Every servo joint on our walking rover has a plain bearing opposite its output, and needs a pin to run in it. There are twelve joints on a rover, so 240 pins a year.

The pin is fitted from outside, after the joint has been slid into place. Measured inward from the outer face of the supporting sheet: sheet to 1.2 mm, an M4 × 0.7 clinch nut to 3.2 mm, a gap to 3.7 mm, then a plastic bush with a 3 mm bore to 6.7 mm. While the joints move, 5 mm outside the sheet is free for a head; with the legs as they stand, over 40 mm is free for fitting the pin. Students fit and remove the pin with a hexagon key.

The bush loads it sideways with up to 20 N, when a foot catches, and the joint rocks through up to 50° at each step. Dry sand is about, and nobody will oil it.

One piece does both jobs: a screw that sits in the nut, with a plain journal at its tip. The rocking could work it loose, so its thread gets a little medium thread-locker, which a key still undoes; the journal must stay clean of it. The journal is 2.94 mm, for easy running in the 3 mm bore, and reaches 6.7 mm, the full length of the bush. It has its full diameter from 3.5 mm on, before the bush begins.

20 N at the bush's middle acts 2 mm beyond the nut: 40 N mm on a 2.94 mm journal, or 16 MPa. Strength is no issue; a smooth surface that doesn't rust is, so it is stainless 303, which also turns well.

Thread and journal are cut in one chucking, so they share an axis. A 3 mm relief under the head lets the head seat flat on the sheet. The head is 7 mm across and only 1.8 high, with a socket for a 2 mm key, drilled and then broached.

CAD program (OpenSCAD, mm):

```openscad
// Pivot pin. A screw with a plain journal at its tip: it goes in last, from outside, through a clinch nut into a 3 mm bush

$fn = 96;
eps = 0.01;

STOUT = 1.2;
BUSH_L = 3;
PIN_THREAD = 4;
PIVOT_NUT_H = 2;  // height of the clinch nut
END_FLOAT = 0.5;  // gap between nut and bush: the play with which the joint slides into place
PIN_D = 2.94;
PIN_L = STOUT + PIVOT_NUT_H + END_FLOAT + BUSH_L;
PIN_CHAMFER = 0.3;
PIN_THREAD_END = STOUT + PIVOT_NUT_H - 0.2;
PIN_RELIEF = 1.1;
PIN_RELIEF_D = 3;
PIN_HEAD_D = 7;
PIN_HEAD_H = 1.8;
PIN_HEAD_EDGE = 1;
// socket for a 2 mm hexagon key
PIN_KEY = 2;
PIN_KEY_DEEP = 1.4;
PIN_KEY_DRILL = 2.05;
PIN_KEY_ROOM = 0.3;

thread = PIN_THREAD / 2;
journal = PIN_D / 2;
relief = PIN_RELIEF_D / 2;
head = PIN_HEAD_D / 2;

module body() {
    rotate_extrude()
        polygon([
            [0, -PIN_HEAD_H],
            [head - PIN_HEAD_EDGE, -PIN_HEAD_H],
            [head, PIN_HEAD_EDGE - PIN_HEAD_H],
            [head, 0],
            [relief, 0],
            [relief, PIN_RELIEF],
            [thread, PIN_RELIEF],
            [thread, PIN_THREAD_END],
            [journal, PIN_THREAD_END + thread - journal],
            [journal, PIN_L - PIN_CHAMFER],
            [journal - PIN_CHAMFER, PIN_L],
            [0, PIN_L],
        ]);
}

// The key socket, from its mouth at z = 0 upwards
module socket() {
    drill = PIN_KEY_DRILL / 2;
    drill_deep = PIN_KEY_DEEP + PIN_KEY_ROOM;

    translate([0, 0, -eps])
        cylinder(r = PIN_KEY / 2 / cos(30), h = PIN_KEY_DEEP + eps, $fn = 6);
    rotate_extrude()
        polygon([
            [0, -eps],
            [drill, -eps],
            [drill, drill_deep],
            [0, drill_deep + drill * tan(20)],  // the drill's point
        ]);
}

difference() {
    body();
    translate([0, 0, -PIN_HEAD_H])
        socket();
}
```
